A stop at the end of a crate belt is raised by an upright air cylinder, which needs a bracket on the side of a 60 mm square steel beam. From the beam's side face, the cylinder's axis is 182 mm out; its front face looks up and seats 14 mm below the beam's top. The cylinder is ISO 15552, bore 40: a 35 mm collar, and four M6 screws 38 mm apart put in from above. Its valve hangs beside it, 70 mm from the beam, on two M4 screws 50 mm apart. The stop has its own guides, so the bracket sees only the cylinder's force, up to 754 N if the stop jams. One per machine, 25 a year.

A jammed stop is the worst case: 754 N at 182 mm is 137 N m at the beam. A plate 90 mm wide and 8 thick has 960 mm³ there, so it sees 143 MPa. At 6 mm it would see 254 and yield.

That allows a flat plate without a rib, laser cut from S235 and welded by one edge to the beam. The underside stays free for the cylinder and the valve. It bends about 2 mm when jammed, and tilts the cylinder by 0.9°. The stop's guides hold the rod's end, so the rod then presses sideways in its bush, and a jam should not be left under air.

The collar passes through a 35.4 mm hole that centres the cylinder, with four 6.6 mm holes round it. The valve's two holes are tapped M4 in the plate, so no nuts are needed. The plate ends 35 mm beyond the cylinder's axis.

CAD program (CadQuery, mm):

```python
"""Row stop plate. The origin is on the cylinder's axis, at the plate's underside, where the cylinder seats; z is up, and the beam's side face is y = 182."""

import cadquery as cq

CLEAR = {4: 4.5, 5: 5.5, 6: 6.6, 8: 9, 10: 11, 12: 13.5, 14: 16, 16: 17.5}  # screw: its clearance hole
CYLINDERS = {40: (54, 105, 38, 6, 35, 21, 16, 30, 12, 1.25, 24), 50: (64, 106, 46.5, 8, 40, 28, 20, 37, 16, 1.5, 32), 63: (75, 121, 56.5, 8, 45, 27, 20, 37, 16, 1.5, 32)}
VALVE_BOLTS = 50
BEARER_Y = 660
GATE_AXIS = -872
GATE_VALVE_Y = -760
GATE_PLATE_T = 8


def cylinder_flange(plate, bore):
    """Holes for an ISO 15552 front face."""
    _, _, spacing, screw, collar, *_ = CYLINDERS[bore]
    return (
        plate.faces(">Z")
        .workplane(origin=(0, 0, 0))
        .hole(collar + 0.4)
        .rarray(spacing, spacing, 2, 2)
        .hole(CLEAR[screw])
    )


part = cq.Workplane("XY", origin=(0, -35, 0)).box(
    90, -BEARER_Y - 30 - GATE_AXIS + 35, GATE_PLATE_T, centered=(True, False, False)
)
part = cylinder_flange(part, 40)
part = (
    part.faces(">Z")
    .workplane(origin=(0, GATE_VALVE_Y - GATE_AXIS, 0))
    .pushPoints([(-VALVE_BOLTS / 2, 0), (VALVE_BOLTS / 2, 0)])
    .hole(4)
)

result = part
```
